Operators fill a laser metal printer with powder through an opening in the chamber's left wall. This part closes it.

- Wall: aluminium, 15 mm thick. Opening: 110 mm wide, 100 mm high; corner radius 10 mm, but 25 mm at the upper rear. Round it the wall has four blind M5 holes, 12 mm deep, at the corners of a rectangle 134 mm wide and 124 mm high about the opening's middle.
- It must seal argon at up to 70 mbar.
- It opens by hand, without tools, and comes off completely. While being unfastened it must not fall.
- Laser light must stay in until the safety switch has opened.
- Switch: on the wall's outside, its face 24 mm behind the opening's rear edge, at mid-height. It needs a coded magnet, 10 mm across and 3 mm thick, 2 mm from that face and 8 mm off the wall.
- A bought knob with an M6 stud, 10 mm long, serves as handle.
- Room outside: 54 mm to the cabinet's skin; 27 mm below the opening, and 35 mm in front of it.
- Yearly: 60.

The hatch is a lid with a plug behind it, milled from one aluminium plate. The plug fills the wall's full 15 mm with 0.2 mm of play a side. It carries the loose lid, about 1.4 kg, while the screws are out. As the lid is drawn off, the magnet leaves the switch while the plug still blocks the light. The plug copies the opening's one rounder corner, so it fits only with the magnet beside the switch.

The lid overlaps the opening by 22 mm, which brings its rear edge to 2 mm from the switch. It is 16 mm thick: the magnet's seat then lies in the middle of the edge, 8 mm off the wall, with 3 mm of metal on each side.

A 2 mm cord in a groove 1.5 mm deep makes the seal. At 70 mbar the gas pushes with 0.007 × 122 × 112 = 96 N, or 24 N on each of four M5 thumb screws. Squeezing the cord takes far more: at about 2 N per millimetre, its 440 mm need 880 N, or 220 N a screw. Fingers turn such a screw with some 0.5 N m, which gives 0.5 / (0.2 × 0.005) = 500 N, twice the 244 N needed.

The part in CadQuery (millimetres):

```python
"""Powder hatch, where it sits in the machine: x runs right from the cabinet's left skin, y back from its front, z up from the floor."""

import math
import cadquery as cq


def span(size, middle=0):
    return middle - size / 2, middle + size / 2


def grown(ends, by):
    return ends[0] - by, ends[1] + by


def mid(ends):
    return (ends[0] + ends[1]) / 2


def length_of(ends):
    return ends[1] - ends[0]


CLEARANCE = {3: 3.4, 4: 4.5, 5: 5.5, 6: 6.6, 8: 9}
FEED_Y = 305
WALL = 15
ROOM_X = (71, 370)
OUTER_X = grown(ROOM_X, WALL)
CORD_GROOVE = 2.6
CORD_DEPTH = 1.5
HATCH_Y, HATCH_Z, HATCH = span(110, FEED_Y), (625, 725), 16  # opening for filling powder, and its lid's thickness
HATCH_CORD, HATCH_LID = (grown(HATCH_Y, 6), grown(HATCH_Z, 6), 16), (grown(HATCH_Y, 22), grown(HATCH_Z, 22), 10)
HATCH_CORNER, HATCH_KEY, HATCH_PLAY = 10, 25, 0.2  # one corner is rounder, so that it fits one way only
KNOB_AT, KNOB_STUD = (OUTER_X[0] - HATCH, mid(HATCH_Y), mid(HATCH_Z)), 6
HATCH_BOLT = 5
HATCH_BOLTS = [(y, z) for y in grown(HATCH_Y, 12) for z in grown(HATCH_Z, 12)]
MAGNET_SEAT = 10.1
HATCH_MAGNET_AT = (OUTER_X[0] - HATCH / 2, HATCH_LID[0][1], mid(HATCH_Z))


def block(x, y, z):
    """A block between two levels of each axis."""
    return (
        cq.Workplane("YZ", origin=(x[0], mid(y), mid(z)))
        .rect(length_of(y), length_of(z))
        .extrude(length_of(x))
    )


def loop_groove(x, y, z, r, width):
    """A seal groove along a rounded rectangle."""
    outer = block(x, grown(y, width / 2), grown(z, width / 2)).edges("|X").fillet(r + width / 2)
    inner = block(x, grown(y, -width / 2), grown(z, -width / 2)).edges("|X").fillet(r - width / 2)
    return outer.cut(inner)


def magnet_seat(at):
    """A blind hole along -Y, with the cone of the drill point under it."""
    r, depth = MAGNET_SEAT / 2, 3
    tip = r / math.tan(math.radians(118 / 2))
    return (
        cq.Workplane("XY", origin=at)
        .polyline([(0, 0), (r, 0), (r, -depth), (0, -depth - tip)])
        .close()
        .revolve(360, (0, 0), (0, 1))
    )


lid_y, lid_z, lid_corner = HATCH_LID
lid = block((OUTER_X[0] - HATCH, OUTER_X[0]), lid_y, lid_z).edges("|X").fillet(lid_corner)

plug = (
    block((OUTER_X[0], ROOM_X[0]), grown(HATCH_Y, -HATCH_PLAY), grown(HATCH_Z, -HATCH_PLAY))
    .edges("|X").edges("<Y or <Z").fillet(HATCH_CORNER - HATCH_PLAY)
    .edges("|X").edges(">Y and >Z").fillet(HATCH_KEY - HATCH_PLAY)
)

knob_hole = cq.Workplane("YZ", origin=KNOB_AT).circle(KNOB_STUD / 2).extrude(13)

bolt_holes = (
    cq.Workplane("YZ", origin=(OUTER_X[0] - HATCH, 0, 0))
    .pushPoints(HATCH_BOLTS)
    .circle(CLEARANCE[HATCH_BOLT] / 2)
    .extrude(HATCH)
)

result = (
    lid.union(plug)
    .cut(knob_hole)
    .cut(loop_groove((OUTER_X[0] - CORD_DEPTH, OUTER_X[0]), *HATCH_CORD, CORD_GROOVE))
    .cut(bolt_holes)
    .cut(magnet_seat(HATCH_MAGNET_AT))
)
```
